A flap forms the front of a round toy case's top. Shut, it hides a robot's face; raised, it is the robot's helmet. Datum: middle of its hinge axis, x along the axis, front +y, z up, mm.
- Turns 0 to 90° and holds any angle by friction, on two 1.2 × 4 spring pins.
- The lid's cheeks take the pins between x ±12.4 and ±13.8.
- Continues the lid's outside: 32 diameter, rim at z 3, ground at z 2.1 with a raised sign 0.6 high running across the joint.
- The lid's fixed top ends in an arc of radius 4.6 about the axis.
- The lid's side edge drops from the axis region to z −7.6 at y 11, then runs level round the front.
- When raised, the lid's rim tips at y −3, z 3 are there to stop it.
- The face inside reaches z 0.8 and y 13.5.
- Below the middle of the flap's front edge, a nick in the lid's wall, 6 wide and 0.5 deep, takes the fingernail that lifts it.
- Handled daily by children; 100,000 a year.

The flap has to roll past a fixed edge without striking it, so its rear edge is an arc about the hinge, 0.2 outside the lid's. Its ears are rounded to 4.04 for the same reason. The joint is closed only when the flap is shut: upright, the rear edge stands 2.2 above the lid's ground and leaves a slot there.

It is die cast in zinc: the outside must match the lid's, and the raised sign, stippled ground and hollow all come from the die. Roof and skirt are about 1 mm thick, which leaves room for the face.

Inside each ear a flat stands 0.2 off the cheek and leaves 2 mm of metal. The ear then holds 1.9 of the pin's length and the cheek only 1.4, so the pin stays in the visor and rubs in the lid.

The skirt's lower edge, at z −7.6, lands on the lid's wall as the shut stop. Upright, the flap's own rim meets the lid's rim tips. Only the two pin holes are drilled.

CAD program (CadQuery, mm):

```python
"""Visor."""

from math import cos, pi, radians, sin, sqrt, tan
import cadquery as cq

R = 16  # outside of lid and visor
PLAY, GAP = 0.1, 0.2  # a small clearance, and the one where one piece swings past another
SKIN = 1
DRAFT, SLIDE_DRAFT = 1, 0.55  # degrees: as a rule, on faces that guide
SLOPE, SLIDE_SLOPE = (tan(radians(angle)) for angle in (DRAFT, SLIDE_DRAFT))
VISOR_PIN = (1.2, 4)
LID_H, SEAM_CHAMFER = 21, 0.3
RIM_R, RIM_CHAMFER, GROUND_DEPTH = 14.2, 1, 0.9
SIGN_H, SIGN_EDGE = 0.6, 0.15
SIGN_X, SIGN_Y, SIGN_ROUND, SIGN_END_Y = 9.4, 9, 3.8, 4.3
COUNTER_X, COUNTER_Y0, COUNTER_Y1, COUNTER_ROUND = 5.4, 1.9, 4.8, 1.2
BAR_X, BAR_W, BAR_L = 2.35, 1.9, 22.8
GRAIN_PITCH, GRAIN_R, GRAIN_H = 0.8, 0.38, 0.15
GOLDEN_ANGLE = 137.5
LID_ROOM_R = 15
CHEEK_OUT = 13.8
VISOR_DROP, SPLIT_R = 3, 4.6
VISOR_Z = LID_H - VISOR_DROP
EAR_R = VISOR_DROP * sqrt(2)  # the tips of the lid's rim lie on this circle, and stop the visor upright
GROUND = VISOR_DROP - GROUND_DEPTH
ROOF = GROUND - SKIN
SKIRT_DROP = 7.6
SKIRT_CORNER_Y = 11
FAR = 50  # past every piece


def prism(plane, corners, half=FAR):
    """An outline, drawn out to both sides of its plane."""
    return cq.Workplane(plane).polyline(corners).close().extrude(half, both=True)


def flats(z0, z1, x0, x1):
    """What lies between two drafted flats at plus and minus x."""
    return prism("XZ", [(-x0, z0), (x0, z0), (x1, z1), (-x1, z1)])


def pin_hole(plane, pin):
    """A drilled hole for a spring pin, right through along the plane's normal."""
    return cq.Workplane(plane).circle(pin[0] / 2).extrude(FAR, both=True)


def sign():
    """The currency sign that is cast across the top."""
    counter = (
        cq.Workplane("XY")
        .center(0, (COUNTER_Y0 + COUNTER_Y1) / 2)
        .rect(2 * COUNTER_X, COUNTER_Y1 - COUNTER_Y0)
        .extrude(SIGN_H)
        .edges("|Z")
        .fillet(COUNTER_ROUND)
    )
    end = cq.Workplane("XY").box(R, R, SIGN_H, centered=False).translate((BAR_X, SIGN_END_Y - R, 0))
    bar = cq.Workplane("XY").center(BAR_X, 0).rect(BAR_W, BAR_L).extrude(SIGN_H)
    bowl = (
        cq.Workplane("XY")
        .center(0, (SIGN_Y - COUNTER_Y0) / 2)
        .rect(2 * SIGN_X, SIGN_Y + COUNTER_Y0)
        .extrude(SIGN_H)
        .edges("|Z")
        .fillet(SIGN_ROUND)
        .cut(counter)
        .cut(end)
        .union(bar)
    )
    return bowl.union(bowl.rotate((0, 0, 0), (0, 0, 1), 180))


def raised_sign():
    """The sign on its ground, about the visor's axis."""
    return sign().translate((0, 0, GROUND)).faces(">Z").edges().chamfer(SIGN_EDGE)


def make_grain():
    """A three-sided pyramid."""
    a, b, c = [cq.Vector(GRAIN_R * cos(2 * pi * i / 3), GRAIN_R * sin(2 * pi * i / 3), 0) for i in range(3)]
    tip = cq.Vector(0, 0, GRAIN_H)
    sides = [(a, c, b), (a, b, tip), (b, c, tip), (c, a, tip)]
    faces = [cq.Face.makeFromWires(cq.Wire.makePolygon(side, close=True)) for side in sides]
    return cq.Solid.makeSolid(cq.Shell.makeShell(faces))


def stipple(side, ground):
    """Grains on the ground round the sign, on the visor (side 1) or on the lid (-1). They lie on a sunflower's spiral, which shows no rows."""
    split_y, count = sqrt(SPLIT_R**2 - GROUND**2), round(pi * ((CHEEK_OUT - GRAIN_R) / GRAIN_PITCH) ** 2)
    outline, grain = sign().val(), make_grain()
    grains = []
    for k in range(count):
        at = cq.Location((0, 0, 0), (0, 0, 1), k * GOLDEN_ANGLE) * cq.Location((GRAIN_PITCH * sqrt(k / pi), 0, 0))
        x, y, _ = at.toTuple()[0]
        if side * (y - split_y) > GRAIN_R + GAP + PLAY and outline.distance(cq.Vertex.makeVertex(x, y, 0)) > GRAIN_R:
            grains.append(grain.moved(cq.Location((0, 0, ground)) * at))
    return cq.Workplane("XY").newObject(grains)


def top_of_case(bottom, top):
    """The outside that lid and visor share: a drum with a chamfered rim round a sunk ground."""
    return (
        cq.Workplane("XZ")
        .polyline([
            (0, bottom), (R - SEAM_CHAMFER, bottom), (R, bottom + SEAM_CHAMFER), (R, top - RIM_CHAMFER), (R - RIM_CHAMFER, top),
            (RIM_R, top), (RIM_R, top - GROUND_DEPTH), (0, top - GROUND_DEPTH),
        ])
        .close()
        .revolve(360, (0, 0, 0), (0, 1, 0))
    )


def visor_opening(inset):
    """What the visor takes of the drum, seen from the side: an ear about its axis, and the skirt."""
    ear = EAR_R - inset
    skirt = [(0, -ear), (SKIRT_CORNER_Y + 2 * inset, -SKIRT_DROP), (R + 2, -SKIRT_DROP), (R + 2, ear), (0, ear)]
    return cq.Workplane("YZ").circle(ear).extrude(R + 2, both=True).union(prism("YZ", skirt, R + 2))


def fixed_top(grow):
    """What stays with the lid between the ears. Its edge is an arc about the visor's axis, so that the visor rolls past it."""
    split, cheek = SPLIT_R + grow, CHEEK_OUT + grow
    back = [(split, 0), (0, 0), (0, split), (-R, split), (-R, -SKIRT_DROP), (split + SKIRT_DROP * SLOPE, -SKIRT_DROP)]
    within = (
        cq.Workplane("XY")
        .circle(RIM_R - PLAY + grow)
        .extrude(R, both=True)
        .union(cq.Workplane("XY").center(0, -R / 2).rect(2 * R, R).extrude(R, both=True))
    )
    return cq.Workplane("YZ").circle(split).extrude(cheek, both=True).union(prism("YZ", back, cheek)).intersect(within)


def visor_room():
    """The hollow of the visor, with a flat inside each ear."""
    bottom, roof = -SKIRT_DROP - 1, ROOF
    height = roof - bottom
    cone = cq.Solid.makeCone(LID_ROOM_R, LID_ROOM_R - height * 1.5 * SLOPE, height, cq.Vector(0, 0, bottom))
    return cq.Workplane(obj=cone).intersect(flats(bottom, roof, CHEEK_OUT + GAP + height * SLIDE_SLOPE, CHEEK_OUT + GAP))


def make_visor(drilled=True):
    """The flap: the front of the top, with a skirt that covers the face and an ear at each side."""
    visor = (
        top_of_case(-VISOR_Z, VISOR_DROP)
        .union(raised_sign())
        .intersect(visor_opening(GAP))
        .cut(visor_room())
        .cut(fixed_top(GAP))
    )
    if drilled:
        visor = visor.cut(pin_hole("YZ", VISOR_PIN))
    return visor.union(stipple(1, GROUND))


result = make_visor()
```
